An oven's door hangs on two lift-off hinges, each with one leaf on the cabinet and one on the door. I want a single leaf for all four places, 2,400 a year.

Datum: the pin's axis, at the hinge's mid-height.

- Mounting: the sides of cabinet and door lie in one plane, 5 mm from the axis. Each leaf takes two M5 screws with 15 mm washers, 17.5 mm from the axis and at ±19.5 mm height. The door must adjust 1 mm each way, toward and away from the cabinet.
- Pin: 6 mm nominal, reaching 32 mm up and down, with a thrust collar 1 mm thick at mid-height. It is knurled to 6.08 mm below the collar and is 5.8 mm above it. The lower leaf grips it; the upper one turns on it.
- Load: the door weighs an estimated 6.3 kg, centred 227 mm from the axis. The hinges are 374 mm apart. Seal springs add 28 N per hinge, at right angles to the sag.
- Room: the door's side ends 32.5 mm from the axis.

The door swings 165°. The hinges are in plain view and are wiped with alcohol.

One leaf can serve all four places if its knuckle takes only half the height. Turned over, it then becomes its own partner, and the door lifts straight off.

I cut it from 2 mm stainless 304, curl the knuckle and polish it, since it is seen and wiped. The plate is 66 mm high and reaches 26.5 mm from the axis, inside the door's 32.5 mm.

The knuckle is 32.5 mm long with a 6 mm bore. It stops 0.5 mm short of mid-height, so two leaves leave 1 mm for the collar. Over the other half the plate starts 5 mm from the axis, clear of the partner's knuckle.

Sag pulls with 62 N × 227 / 374 = 38 N. With the door shut it acts square to the plate, and bends it as far as the screws, 17.5 mm from the axis. The springs' 28 N pull along the plate, at a 4 mm lever. I count only the knuckle's half of the plate, which has 26 mm left beside its slot: it sees (38 × 17.5 + 28 × 4) × 6 / (26 × 2²) = 45 MPa, and 304 yields at about 210 MPa.

The screw holes are slots, 5.5 mm wide with 1 mm of travel each way, and the washers cover them. The outer corners have a 15 mm radius.

CAD program (CadQuery, mm):

```python
"""Hinge leaf. The knuckle takes the upper half; turned over, the same leaf goes on the cabinet."""

import math

import cadquery as cq

CLEAR = {3: 3.4, 4: 4.5, 5: 5.5, 6: 6.6}  # clearance holes
LEAF_T, LEAF_W, LEAF_H, LEAF_R, CURL = 2, 26.5, 66, 15, 300
HINGE_PIN = 6
COLLAR = 1
KNUCKLE_R = HINGE_PIN / 2 + LEAF_T
LEAF_HOLE_X, LEAF_HOLE_Z = 17.5, 19.5
LEAF_SLOT = 1  # each way under the washers: the door is set to the chamber's rim


def polar(radius, angle):
    return radius * math.cos(math.radians(angle)), radius * math.sin(math.radians(angle))


def curl(radius, t, angle, height):
    """A rolled edge, which starts above its centre and runs anticlockwise."""
    middle, end = 90 + angle / 2, 90 + angle
    return (
        cq.Workplane("XY", origin=(0, 0, COLLAR / 2))
        .moveTo(0, radius)
        .threePointArc(polar(radius, middle), polar(radius, end))
        .lineTo(*polar(radius + t, end))
        .threePointArc(polar(radius + t, middle), (0, radius + t))
        .close()
        .extrude(height)
    )


top, clear = LEAF_H / 2, KNUCKLE_R
plate = [(0, COLLAR / 2), (clear, COLLAR / 2), (clear, -top), (LEAF_W, -top), (LEAF_W, top), (0, top)]
leaf = (
    cq.Workplane("XZ", origin=(0, HINGE_PIN / 2, 0))
    .polyline(plate)
    .close()
    .extrude(-LEAF_T)
    .edges("|Y")
    .edges(">X")
    .fillet(LEAF_R)
)
slots = (
    cq.Workplane("XZ")
    .pushPoints([(LEAF_HOLE_X, -LEAF_HOLE_Z), (LEAF_HOLE_X, LEAF_HOLE_Z)])
    .slot2D(2 * LEAF_SLOT + CLEAR[5], CLEAR[5])
    .extrude(-KNUCKLE_R)
)

result = leaf.union(curl(HINGE_PIN / 2, LEAF_T, CURL, top - COLLAR / 2)).cut(slots)
```
